- Last gear of a robot's elbow drive. It is fixed to the lower arm through the inner ring of the joint's bearing, and must leave a way through its middle.
- Datum: the arm's face, z = 0, with z into the gear case.
- Bearing inner ring: 80 mm bore, z = 0 to 22. Ring and arm have ten holes for M5 on a 97 mm circle, and an 8 mm pin hole on a 93 mm circle, 18° from a screw.
- Housing seal: 110 × 130 × 12 mm, from z = 23; its lip runs on this part.
- A fixed cable tube, 35 mm outside, enters from the case to z = 41. Its 35 × 52 × 7 mm seal sits in this part, at the case end.
- Pinion: module 2, 14 teeth, shift +0.3, 86 mm off axis, teeth from z = 40 to 63; ratio 72:14.
- Torque: 252 N m rated, 525 N m peak.
- Oil inside must not leak along any screw.
- Quantity: 1,500 a year.

At 525 N m the 72 teeth of module 2 carry 525 / 0.072 = 7.3 kN on a 20 mm face: 182 MPa before the form factor. That calls for case-hardened 16MnCr5. The blank is forged to its stepped form, which saves turning, then turned, hobbed and hardened. The forging also gives a 7 mm deep hollow between hub and rim.

The 110 mm hub is the seal's track, ground, with a 6 mm long cone that leads it into the lip. An 80 mm spigot goes 8 mm into the bearing's ring and centres the gear.

Ten M5 threads, 15 mm deep, take the arm's screws. At 10 kN each and a friction of 0.15 they hold about 730 N m, and the pin adds to that. All these holes are blind, with more than 14 mm of steel behind the threads, so no oil reaches them.

The 38 mm bore clears the cable tube by 1.5 mm all round, and a 52 mm seat takes the tube's seal.

The part in build123d (millimetres):

```python
"""Elbow output gear."""

import math
from functools import cache
from types import SimpleNamespace as Sizes
from build123d import *

def polar(radius, angle, centre=(0, 0)):
    return centre[0] + radius * math.cos(math.radians(angle)), centre[1] + radius * math.sin(math.radians(angle))


def circle_of(count, diameter, start=0):
    return [polar(diameter / 2, start + 360 * k / count) for k in range(count)]


def radial(radius, angle, height, plane=Plane.XY):
    """A plane that touches a cylinder about the plane's normal, and looks outward."""
    origin = plane.from_local_coords((*polar(radius, angle), height))
    return Plane(origin, plane.z_dir, origin - plane.from_local_coords((0, 0, height)))


def end_stop(angle, way, reach, offset, centre=(0, 0)):
    """The face that backs a buffer, offset from a lever that comes that way round to that angle; x points at the lever."""
    return Plane(polar(way * offset, angle + 90, polar(reach, angle, centre)), polar(1, angle - way * 90), (0, 0, 1))


def stage(module, pinion, wheel, shift=0.3):
    """A spur pair; the pinion's profile is shifted out as far as the wheel's is shifted in."""
    return Sizes(pinion=(module, pinion, shift), wheel=(module, wheel, -shift), centres=module * (pinion + wheel) / 2, ratio=wheel / pinion)


RANGES = ((-180, 180), (-90, 150), (-245, 65), (-200, 200), (-115, 115), (-400, 400))
OVERRUN = 1.5  # from the end of a range to its buffer
LEAD = 0.5
LIGHT_PRESS = 0.01
PLAY = 0.04
BACKLASH = 0.01
MESH_TRAVEL = 0.15
PITCH = {3: 0.5, 4: 0.7, 5: 0.8, 6: 1, 8: 1.25, 10: 1.5, 12: 1.75, 16: 2}
TAP_DRILL = {3: 2.5, 4: 3.3, 5: 4.2, 6: 5, 8: 6.8, 10: 8.5, 12: 10.2, 16: 14}
MAIN_MOTOR = Sizes(side=120, corner=152, body=115, length=140, flange=12, pilot=80, circle=135, screw=(8, 30), shaft=(19, 21), shank=(12, 20), pin=(4, 18), face=15.5,
                   rotor=64, side_sockets=True, rated=6, peak=14, amps=4.2, wire="AWG18", brake_amps=0.6)
ELBOW_MOTOR = Sizes(side=80, corner=104, body=95, length=120, flange=8, pilot=50, circle=90, screw=(5, 16), shaft=(16, 16), shank=(10, 16), pin=(3, 14), face=10.5,
                    rotor=44, side_sockets=True, rated=2.4, peak=5, amps=2.2, wire="AWG20", brake_amps=0.4)
MAIN = Sizes(name="Main", stages=(stage(1.25, 16, 84), stage(2, 14, 68), stage(3, 14, 72)), hand=-1, motor=MAIN_MOTOR,
             ring=(90, 210, 25), rollers=(147.5, 10), bolts=12, bolt=8, inner_circle=112, outer_circle=187, sink=8.6, outer_screw=30, gear_thread=19, pin=(12, 50), pin_circle=109,
             lid=(20, 45), skirt=116, lid_seat=29, lid_screw=30, dowel=(8, 24), pocket=(114, 75, 58), rim=(132, 93, 76), edge=8.5,
             rim_screws=((60, 98, 136, 174, 212, 250), (-112, -62, -12), (5, 62)), rim_dowels=((155,), (-87,), ()), plug=(168, -14), grease=(85, 120),
             hub_seal=(130, 160, 12), tube_seal=(50, 72, 8), tube_bore=44, liner_end=-28, gear_bore=54, recess=(88, 180, 14),
             output=(48, 80), middle=(83, 103), first=(105, 117), centre_floor=(119, 138), floor=(119, 141),
             slow_bearing=(25, 47, 15), slow_span=(45, 117), slow_seat=30, slow_hub=48, slow_key=(8, 7, 18),
             fast_bearing=(17, 40, 13.25), fast_body=23, fast_seat=22, fast_hub=36, fast_key=(6, 6, 10),
             lean=54, stop_radius=137, buffer=(35, 36, 26), lug=15, abutment=25)
ELBOW = Sizes(name="Elbow", stages=(stage(1, 14, 68), stage(1.25, 14, 62), stage(2, 14, 72)), hand=1, motor=ELBOW_MOTOR,
              ring=(80, 165, 22), rollers=(124, 8.8), bolts=10, bolt=5, inner_circle=97, outer_circle=148, sink=5.4, outer_screw=25, gear_thread=15, pin=(8, 40), pin_circle=93,
              lid=(20, 38), skirt=97, lid_seat=28, lid_screw=20, dowel=(5, 16), pocket=(78, 44, 39), rim=(98, 58, 53), edge=7.5,
              rim_screws=((97, 135, 176, 220, 258, 299), (15, 85), (-5, -55)), rim_dowels=((238,), (50,), ()), plug=(113, 13), grease=(70, 281),
              hub_seal=(110, 130, 12), tube_seal=(35, 52, 7), tube_bore=30, liner_end=-16, gear_bore=38, recess=(66, 124, 7),
              output=(41, 61), middle=(64, 76), first=(78, 86), centre_floor=(64, 74), floor=(88, 104),
              slow_bearing=(15, 35, 11.75), slow_span=(39, 88), slow_seat=20, slow_hub=32, slow_key=(6, 6, 10),
              fast_bearing=(12, 32, 10), fast_body=15, fast_seat=15, fast_hub=26, fast_key=(4, 4, 8),
              lean=-4, stop_radius=111, buffer=(25, 24, 18), lug=9, abutment=10)
MAIN.arm, ELBOW.arm = 90 + MAIN.lean, 270 + ELBOW.lean
MAIN.ends, ELBOW.ends = [MAIN.arm + end for end in RANGES[1]], [ELBOW.arm - end for end in RANGES[2][::-1]]
for unit in MAIN, ELBOW:
    reach = unit.stages[2].centres
    unit.slow_angle = unit.hand * 2 * math.degrees(math.asin(unit.stages[1].centres / 2 / reach))
    unit.fast, unit.slow = (reach, 0), polar(reach, unit.slow_angle)
    unit.centres, unit.fast_span = ((0, 0), unit.slow, unit.fast), (unit.lid[1], unit.floor[0])
    unit.seats = (unit.slow, unit.slow_bearing, unit.slow_span), (unit.fast, unit.fast_bearing, unit.fast_span)
    unit.ring_seat = [(*polar(s * MESH_TRAVEL, unit.slow_angle), (unit.ring[1] + PLAY) / 2) for s in (1, -1)]
    unit.pocket_outline, unit.rim_outline = ([(*c, r) for c, r in zip(unit.centres, radii)] for radii in (unit.pocket, unit.rim))
    unit.screws, unit.dowels = ([polar(r - unit.edge, a, c) for c, r, angles in zip(unit.centres, unit.rim, table) for a in angles] for table in (unit.rim_screws, unit.rim_dowels))
    unit.stops = [end_stop(end + s * OVERRUN, s, unit.stop_radius, unit.lug + unit.buffer[0]) for end, s in zip(unit.ends, (-1, 1))]
    unit.outer_bolts, unit.inner_bolts = circle_of(unit.bolts, unit.outer_circle, 15), circle_of(unit.bolts, unit.inner_circle)
    unit.pin_at, unit.pin_end = polar(unit.pin_circle / 2, 180 / unit.bolts), (unit.pin[1] - unit.ring[2]) / 2
    unit.adjuster, unit.nipple = radial(unit.ring[1] / 2, unit.slow_angle + 180, unit.ring[2] / 2), radial(unit.rim[0], unit.grease[1], unit.ring[2] + 8)
    unit.ratio = math.prod(s.ratio for s in unit.stages)
SPIGOT = 4  # length of the links' pilots in a main bearing's bore; the output gear's is twice that
SEAL_CONE = {130: 124.5, 110: 104.5, 50: 46.5, 35: 32}  # DIN 3760: where the cone starts that leads a shaft into its lip
CONE_LENGTH = 6
CUT = Mode.SUBTRACT


def turned(profile, plane=Plane.XY, at=(0, 0), mode=Mode.ADD):
    """A profile of (radius, height) revolved about the plane's normal through a spot."""
    solid = plane * Pos(*at) * Solid.revolve(Face(Wire.make_polygon([(r, 0, z) for r, z in profile])), 360, Axis.Z)
    return solid if mode == Mode.PRIVATE else add(solid, mode=mode)


def shaft(start, *steps, lead=LEAD, **where):
    """Diameters in a row, each (diameter, height at which it ends), with their outer corners chamfered."""
    profile, way = [(0, start)], math.copysign(lead, steps[-1][1] - start)
    sizes = [0, *(d for d, _ in steps), 0]
    for k, (d, end) in enumerate(steps):
        profile += [(d / 2 - lead, start), (d / 2, start + way)] if lead and d - sizes[k] > 3 * lead else [(d / 2, start)]
        profile += [(d / 2, end - way), (d / 2 - lead, end)] if lead and d - sizes[k + 2] > 3 * lead else [(d / 2, end)]
        start = end
    return turned([*profile, (0, start)], **where)


def bore(mouth, *steps, lead=LEAD, **where):
    """A stepped bore from its mouth inward, each step (diameter, height at which it ends), with a lead-in."""
    way, radius = math.copysign(lead, steps[-1][1] - mouth), steps[0][0] / 2
    profile, start = [(0, mouth), *([(radius + lead, mouth)] if lead else [])], mouth + way
    for d, end in steps:
        profile += [(d / 2, start), (d / 2, end)]
        start = end
    return turned([*profile, (0, start)], mode=CUT, **where)


def tapped(spots, size, start, end, plane=Plane.XY):
    """Blind threads from one height to another; the tap drill goes two pitches further."""
    way, core = math.copysign(1, end - start), TAP_DRILL[size] / 2
    floor = end + way * 2 * PITCH[size]
    profile = [(0, start), (size / 2, start), (size / 2, end), (core, end), (core, floor), (0, floor + way * core * math.tan(math.radians(20)))]
    add([turned(profile, plane, spot, Mode.PRIVATE) for spot in spots], mode=CUT)


def drilled(spot, d, start, end, plane=Plane.XY):
    """A blind hole that ends in the drill's point."""
    turned([(0, start), (d / 2, start), (d / 2, end), (0, end + math.copysign(d / 2 * math.tan(math.radians(31)), end - start))], plane, spot, CUT)


def flank(module, count, shift, dedendum=1.25, backlash=BACKLASH):
    """An involute flank from root to tip: (radius, angle from the middle of the tooth)."""
    pressure, pitch = math.radians(20), module * count / 2
    base, root, tip = pitch * math.cos(pressure), pitch + module * (shift - dedendum), pitch + module * (shift + 1)
    involute = lambda a: math.tan(a) - a
    half = (math.pi / 2 + 2 * shift * math.tan(pressure) - backlash / module) / count + involute(pressure)
    return [(r, math.degrees(half - involute(math.acos(min(base / r, 1))))) for r in (root + (tip - root) * k / 5 for k in range(6))]


def spur_teeth(gear, start, end):
    """A toothed disc of (module, teeth, shift); a tooth stands on +x."""
    side, edges = flank(*gear), []
    for k in range(gear[1]):
        rising, falling, following = ([(*polar(r, 360 * tooth / gear[1] + hand * angle), start) for r, angle in side] for hand, tooth in ((-1, k), (1, k), (-1, k + 1)))
        edges += [Edge.make_spline(rising), Edge.make_line(rising[-1], falling[-1]), Edge.make_spline(falling[::-1]), Edge.make_line(falling[0], following[0])]
    add(Solid.extrude(Face(Wire(edges)), (0, 0, end - start)), clean=False)


def gear_recess(unit):
    """The forged hollow between the hub and the rim of an output gear."""
    (inner, outer, deep), top = unit.recess, unit.output[1]
    return [(inner / 2 - 1, top + 5), (inner / 2 + deep / 5, top - deep), (outer / 2 - deep / 5, top - deep), (outer / 2 + 1, top + 5)]


def output_gear(unit):
    """Its holes are blind, so that no oil gets past the seals through them."""
    width, top, hub = unit.ring[2], unit.output[1], unit.hub_seal[0]
    with BuildPart() as gear:
        spur_teeth(unit.stages[2].wheel, *unit.output)
        shaft(width - 2 * SPIGOT, (unit.ring[0] + 2 * LIGHT_PRESS, width + 1))
        turned([(0, width), (SEAL_CONE[hub] / 2, width), (hub / 2, width + CONE_LENGTH), (hub / 2, top - 1), (0, top - 1)])
        turned(gear_recess(unit), mode=CUT)
        bore(top, (unit.tube_seal[1], top - unit.tube_seal[2]), (unit.gear_bore, width - 2 * SPIGOT))
        tapped(unit.inner_bolts, unit.bolt, width, width + unit.gear_thread)
        drilled(unit.pin_at, unit.pin[0], width, width + unit.pin_end)
    return gear.part


@cache
def make_elbow_output_gear():
    return output_gear(ELBOW)


result = make_elbow_output_gear()
```
